A small dish stands at the tail end of a toy rover's deck. Your piece holds it up and lets it tilt.

The seat is one row of two studs across the deck, 8.0 mm apart, each 4.88 mm across and 1.7 mm high. Measure from the centre of the underside. The row in front holds a tile, 3.2 mm high, whose near edge is 4.1 mm forward.

The dish is 15.8 mm across. It hangs on a C clip, 3.0 mm wide, made for a 3.18 mm bar, and its rim plane is 8.9 mm from that bar. It must tilt fore and aft through at least 150 degrees and shift at least 4 mm to each side. Pressing the clip on or pulling it off takes up to 30 N, anywhere along the bar.

One a toy, 60,000 toys a year.

The dish needs a crosswise bar, high enough to swing over the tile. I set it 11.5 mm up and flush with the front edge. The dish's rim reaches 11.9 mm from the bar, so it meets the tile only when the dish faces level forward; behind, a centred dish passes level before it meets the frame.

Two cheeks, 1.4 mm thick, carry the bar at its ends and leave 13.0 mm between them, so a 3.0 mm clip can shift 5 mm each way. With 30 N at mid-span, and no help from the cheeks, the bar sees 30 × 13 / 4 = 98 N mm on 3.16 mm³, or 31 MPa. ABS bears that. The cheeks slope out to the full depth of the foot.

For injection moulding, the draft runs both ways from the bar, and two slides meet in the window. Foot, cheeks and bar come out as one piece, with nothing to assemble.

CAD program (build123d, mm):

```python
"""Handle frame. A 1 x 2 tile with two sloping cheeks that carry a bar over its front edge. Its draft runs both ways from the bar."""

import math
from build123d import *

PITCH = 8.0
SIDE_PLAY = 0.1
PLATE_H = 3.2
STUD_D = 4.88
WALL = 1.48
ROOF = 1.1
GRIP = 0.02  # how far a stud, pin or rod presses into a stiff seat, a side; brick moulds hold these faces to 0.01
SOCKET_D = STUD_D - 2 * GRIP
SOCKET_H = PLATE_H - ROOF
TUBE_D = 6.8
BRICK_TUBE_D = 7.3
TUBE_WAIST = PITCH * math.sqrt(2) - SOCKET_D  # across the shallow flutes in which four studs bear on it
TUBE_FLUTE_R = 4.0
TUBE_BORE_D = 4.85  # grips one stud
POST_D = PITCH - SOCKET_D
POST_BORE_D = 1.3
BAR_D = 3.18
DRAFT = 0.6
CORE_DRAFT = 1.0
EDGE_R = 0.15
CORNER_R = 0.6  # between the walls of a hollow
ROOF_R = 0.35  # between them and its roof
FRAME_BAR_X = (BAR_D - PITCH) / 2 + SIDE_PLAY
FRAME_BAR_Z = 11.5
FRAME_CHEEK_T = 1.4
FRAME_EDGE_R = 0.25
SIDES = (-1, 1)
ON_BASE = (Align.CENTER, Align.CENTER, Align.MIN)


def span(studs):
    return studs * PITCH - 2 * SIDE_PLAY


SIDE = span(2) / 2


def lean(height, draft=DRAFT):
    return height * math.tan(math.radians(draft))


def polar(radius, angle):
    return radius * math.cos(math.radians(angle)), radius * math.sin(math.radians(angle))


def tangent_point(radius, x, y):
    """Where a line from (x, y) touches a circle about the origin, on its counter-clockwise side."""
    return polar(radius, math.degrees(math.atan2(y, x) + math.acos(radius / math.hypot(x, y))))


def stud_room(along, across, height=PLATE_H, post=True):
    """The hollow under a piece. Its walls, tubes and posts grip without draft as high as a stud reaches"""
    rise = height - PLATE_H
    tube_r = (BRICK_TUBE_D if rise else TUBE_D) / 2
    with BuildSketch() as plan:
        RectangleRounded(span(along) - 2 * WALL, span(across) - 2 * WALL, CORNER_R)
    with BuildSketch() as tube:
        Circle(tube_r)
        with PolarLocations(TUBE_WAIST / 2 + TUBE_FLUTE_R, 4, 45):
            Circle(TUBE_FLUTE_R, mode=Mode.SUBTRACT)
        fillet(tube.vertices().filter_by(lambda corner: abs(corner.Y) > GRIP), CORNER_R)
        Circle(TUBE_BORE_D / 2, mode=Mode.SUBTRACT)
    with BuildPart() as room:
        extrude(plan.sketch, amount=SOCKET_H)
        if rise:
            extrude(Plane.XY.offset(SOCKET_H) * plan.sketch, amount=rise, taper=CORE_DRAFT)
        if min(along, across) > 1:
            with BuildSketch(), GridLocations(PITCH, PITCH, along - 1, across - 1):
                add(tube.sketch)
            extrude(amount=SOCKET_H, mode=Mode.SUBTRACT)
            if rise:
                with Locations((0, 0, SOCKET_H)), GridLocations(PITCH, PITCH, along - 1, across - 1):
                    Cone(tube_r, tube_r + lean(rise), rise, align=ON_BASE, mode=Mode.SUBTRACT)
                    Cone(TUBE_BORE_D / 2, TUBE_BORE_D / 2 - lean(rise), rise, align=ON_BASE)
        elif max(along, across) > 1 and post:
            Cylinder(POST_D / 2, SOCKET_H, align=ON_BASE, mode=Mode.SUBTRACT)
            Cylinder(POST_BORE_D / 2, SOCKET_H, align=ON_BASE)
        fillet(room.faces().filter_by(Plane.XY).group_by(Axis.Z)[-1].edges(), ROOF_R)
    return room.part


end, radius = span(1) / 2, BAR_D / 2
x, z = tangent_point(radius, end - FRAME_BAR_X, PLATE_H - FRAME_BAR_Z)
flank = [(-end, SIDE - lean(radius)), (FRAME_BAR_X, SIDE), (end, SIDE - lean(end - FRAME_BAR_X))]
with BuildPart() as frame:
    with BuildSketch(Plane.XZ):
        Polygon((-end, 0), (end, 0), (end, PLATE_H), (FRAME_BAR_X + x, FRAME_BAR_Z + z), (-end, FRAME_BAR_Z), align=None)
        with Locations((FRAME_BAR_X, FRAME_BAR_Z)):
            Circle(radius)
    extrude(amount=SIDE, both=True)
    with BuildSketch(Plane.XY):
        Polygon(*[(u, -v) for u, v in flank], *flank[::-1], align=None)
    extrude(amount=2 * FRAME_BAR_Z, mode=Mode.INTERSECT)
    cheeks = frame.faces().sort_by(Axis.Y)
    rim = (cheeks[:2] + cheeks[-2:]).edges().filter_by_position(Axis.Z, EDGE_R, 2 * FRAME_BAR_Z)
    fillet(rim - rim.filter_by_position(Axis.X, FRAME_BAR_X - GRIP, FRAME_BAR_X + GRIP), FRAME_EDGE_R)
    for way in SIDES:  # the window between the cheeks
        with BuildSketch(Plane((FRAME_BAR_X, 0, PLATE_H + FRAME_BAR_Z), x_dir=(0, 1, 0), z_dir=(way, 0, 0))):
            Rectangle(span(2) - 2 * FRAME_CHEEK_T, 2 * FRAME_BAR_Z)
        extrude(amount=PITCH, taper=-DRAFT, mode=Mode.SUBTRACT)
    with Locations((FRAME_BAR_X, 0, FRAME_BAR_Z)):
        Cylinder(radius, span(2) - FRAME_CHEEK_T, rotation=(90, 0, 0))
    add(stud_room(1, 2), mode=Mode.SUBTRACT)

result = frame.part
```
